- Links the right shoe's foot plate to the outer ankle joint of an exoskeleton, and takes the force of the ankle's spring strut.
- Datum: ankle axis and the foot's middle plane; x forward, y up, z outward.
- Foot plate: top face at y −74, M5 screws from below at x −20 and 16, z 14.
- Ankle pin: 10 mm, at x 0, y 0. The bearing's flange runs against this piece's outer face at z 52.
- Strut: an M6 eye at x −68, y 0, also against z 52. It pushes or pulls with up to 680 N.
- A like bracket for the inner ankle occupies the plate beyond z −5.
- Its lower part lies inside a shoe whose half width is about 39 mm at the plate and 54 mm at the top edge. That edge dips to y −26 under the ankle, so pin, bearing and strut lie above it. The wearer's foot is inside it.
- Worst load: 1,000 N down on the pin, at the bearing's middle, z 57.
- Damp, with sweat; 60 a year.

The shoe is narrow at the heel and wide at its top edge, so a plain right angle at z 52 would not fit. I bend one 4 mm strip twice: flat on the plate, then up at a 17° slant from 38 mm off the middle, then upright from y −29. The inside radius is 8 mm, which S355 takes without cracking. Paint keeps the sweat off, but the bearing's 21 mm flange would rub it away, and in the hole it would take up the pin's 0.04 mm of play. So the hole, and a ring 22 mm across round it on the outer face, stay bare and are greased.

The edges lie beside the wearer's foot, and square ones could cut it or press it sore. So I have them rounded to 1 mm on both faces while the strip is still flat, before it is bent and painted. Only the holes and the flat's end at mid-foot, under the heel pad, stay square.

With all 1,000 N on the pin, the lever from the bearing's middle to the edge of the flat is 28 mm. The flat is 73 mm wide there, with rounded edges: 28 N m / 193 mm³ = 145 MPa. The flat reaches forward to x 45, to take the strut's moment into the plate.

A spur in one piece with the upright carries the strut's eye. It is 31 mm deep where it leaves the upright, with rounded edges, so 680 N on 49 mm gives 53 MPa.

The two M5 threads are in the steel itself, which leaves no nuts under the heel.

The model, in build123d:

```python
"""Outer stirrup right. Z 0 lies 63 mm outward from the foot's middle plane, so z here is the brief's z less 63."""

import math
from build123d import *

ANKLE_HEIGHT = 100
STRUT_HEEL = (-68, 0)
FOOT_Z, STIRRUP_HALF, STIRRUP_THICK, STIRRUP_BEND, STIRRUP_GAP, SOLE, FOOT_PLATE_THICK = -63, 52, 4, 8, 5, 20, 6
STIRRUP_BASE = SOLE + FOOT_PLATE_THICK - ANKLE_HEIGHT
STIRRUP_KNEE, STIRRUP_SLANT = -29, 17  # below the ankle the stirrups slant in, to 76 mm across at the shoe's heel seat
STIRRUP_SEAT = STIRRUP_HALF - (STIRRUP_KNEE - STIRRUP_BASE) * math.tan(math.radians(STIRRUP_SLANT))
FOOT_SETBACK, KNEE_SETBACK = ((STIRRUP_BEND + STIRRUP_THICK) * math.tan(math.radians(angle / 2)) for angle in (90 - STIRRUP_SLANT, STIRRUP_SLANT))
STIRRUP_RUN, STIRRUP_TURN, STIRRUP_EDGE = 3, 6, 1  # the sides stay parallel for 3 mm at each bend, so that the edges' rounding can pass it
STIRRUP_FLANK = (STIRRUP_KNEE - STIRRUP_BASE) / math.cos(math.radians(STIRRUP_SLANT)) - FOOT_SETBACK - KNEE_SETBACK - 2 * STIRRUP_RUN
PIN_D = 10
STIRRUP_ROOT, STIRRUP_HEEL, STIRRUP_TOES, STIRRUP_NECK = STIRRUP_KNEE + KNEE_SETBACK, -28, {1: 45, -1: 24}, {1: 28, -1: 20}  # the outer angle's foot reaches forward, as it takes the ankle's moment
STIRRUP_LEG = [(19, -8, 30), (19, 19, 18), (-19, 19, 18)]
STIRRUP_SPUR = [(0, 14, 0), (STRUT_HEEL[0] - 9, 8, 7.5), (STRUT_HEEL[0] - 9, -8, 7.5), (0, -22, 0)]
STIRRUP_SCREWS = [(x, y) for x in (-20, 16) for y in (-14, 14)]


def outline(corners, z=0):
    """A face through corners (x, y, radius); a radius shrinks where its sides are too short for it."""
    points, count = [Vector(c[0], c[1], z) for c in corners], len(corners)
    sides = [points[(k + 1) % count] - points[k] for k in range(count)]
    turns = [math.radians(sides[k - 1].get_angle(sides[k])) for k in range(count)]
    wanted = [c[2] * math.tan(turn / 2) for c, turn in zip(corners, turns)]
    room = [min(1, 0.98 * sides[k].length / max(wanted[k] + wanted[(k + 1) % count], 1e-9)) for k in range(count)]
    arcs = []
    for k, point in enumerate(points):
        reach, before, after = wanted[k] * min(room[k - 1], room[k]), sides[k - 1].normalized(), sides[k].normalized()
        arcs.append((point - before * reach, point + (after - before).normalized() * reach * math.tan(turns[k] / 4), point + after * reach))
    edges = []
    for k, arc in enumerate(arcs):
        edges += [Edge.make_three_point_arc(*arc)] if wanted[k] else []
        edges.append(Edge.make_line(arc[2], arcs[(k + 1) % count][0]))
    return Face(Wire(edges))


def disc(d, x=0, y=0):
    return Pos(x, y) * Face(Wire.make_circle(d / 2))


def oblong(x0, y0, x1, y1, r=0):
    return outline([(x0, y0, r), (x1, y0, r), (x1, y1, r), (x0, y1, r)])


ACROSS = Plane(origin=(0, 0, 0), x_dir=(0, 0, -1), z_dir=(1, 0, 0))  # sketches seen from the front: (left, up), raised forward
LEVEL = Plane(origin=(0, 0, 0), x_dir=(1, 0, 0), z_dir=(0, 1, 0))  # sketches seen from above: (forward, inward), raised upward


def pad(sketch, start, end, plane=Plane.XY, mode=Mode.ADD):
    """Extrudes one face or several between two heights over a plane, in the part that is being built."""
    faces = sketch if isinstance(sketch, list) else [sketch]
    extrude([plane.offset(start) * face for face in faces], amount=end - start, dir=plane.z_dir, mode=mode)


def pocket(sketch, start, end, plane=Plane.XY):
    pad(sketch, start, end, plane, Mode.SUBTRACT)


def holes(spots, d, start, end, plane=Plane.XY):
    pocket([disc(d, *spot) for spot in spots], start, end, plane)


CENTRE = [(0, 0)]


def stirrup_leg(way):
    with BuildSketch() as leg:
        add(outline([(STIRRUP_LEG[-1][0], STIRRUP_ROOT, 0), (STIRRUP_NECK[way], STIRRUP_ROOT, 0), (STIRRUP_NECK[way], STIRRUP_ROOT + STIRRUP_RUN, STIRRUP_TURN), *STIRRUP_LEG]))
        if way > 0:
            add(outline(STIRRUP_SPUR))
            for height in (STIRRUP_SPUR[-1][1] + 4, STIRRUP_SPUR[0][1]):  # under the spur and over it
                fillet(leg.vertices().sort_by_distance((STIRRUP_LEG[-1][0], height))[0], 4)
    return leg.sketch.face()


def stirrup_flank(way, past):
    """The slanted part, up from where it begins to taper and on past the upper bend."""
    rear, front = STIRRUP_LEG[-1][0], STIRRUP_NECK[way]
    return outline([(STIRRUP_HEEL, 0, 0), (STIRRUP_TOES[way], 0, 0), (front, STIRRUP_FLANK, STIRRUP_TURN), (front, STIRRUP_FLANK + past, 0), (rear, STIRRUP_FLANK + past, 0), (rear, STIRRUP_FLANK, STIRRUP_TURN)])


way = 1

t, r, root = STIRRUP_THICK, STIRRUP_BEND, STIRRUP_ROOT + 0.2
outside = [(STIRRUP_HALF, root, 0), (STIRRUP_HALF, STIRRUP_KNEE, r + t), (STIRRUP_SEAT, STIRRUP_BASE, r + t), (STIRRUP_GAP, STIRRUP_BASE, 0)]
inside = [(STIRRUP_GAP, STIRRUP_BASE + t, 0), (STIRRUP_SEAT - FOOT_SETBACK * t / (r + t), STIRRUP_BASE + t, r), (STIRRUP_HALF - t, STIRRUP_KNEE + KNEE_SETBACK * t / (r + t), r), (STIRRUP_HALF - t, root, 0)]
flank = Plane(Pos(0, STIRRUP_BASE, FOOT_Z + way * STIRRUP_SEAT) * Rot(way * STIRRUP_SLANT, 0, 0) * Pos(0, FOOT_SETBACK + STIRRUP_RUN))
faces = sorted(FOOT_Z + way * z for z in (STIRRUP_HALF, STIRRUP_HALF - t))
with BuildPart() as stirrup:
    pad(outline([(-FOOT_Z - way * z, y, corner) for z, y, corner in outside + inside]), STIRRUP_HEEL, STIRRUP_TOES[way], ACROSS)
    pocket((oblong(-60, 0, 60, 60) - stirrup_flank(way, 10)).face(), -2 * t, 2 * t, flank)
    pocket(oblong(-60, STIRRUP_ROOT, 60, 0), *faces)
    pad(stirrup_leg(way), *faces)
    holes(CENTRE, PIN_D, *faces)
    if way > 0:
        holes([STRUT_HEEL], 6.1, *faces)
    holes([(x, -FOOT_Z - z) for x, z in STIRRUP_SCREWS if way * z > 0], 5, STIRRUP_BASE, STIRRUP_BASE + t, LEVEL)
    top = stirrup.edges().filter_by(Axis.X).group_by(Axis.Y)[-1]
    flat_sides = [e for e in stirrup.edges().filter_by(Axis.Z) if e.length > 2 * t]
    fillet([*top, *flat_sides], STIRRUP_EDGE)  # from these edges the rounding runs on round the outline, beside the wearer's foot

result = stirrup.part
```
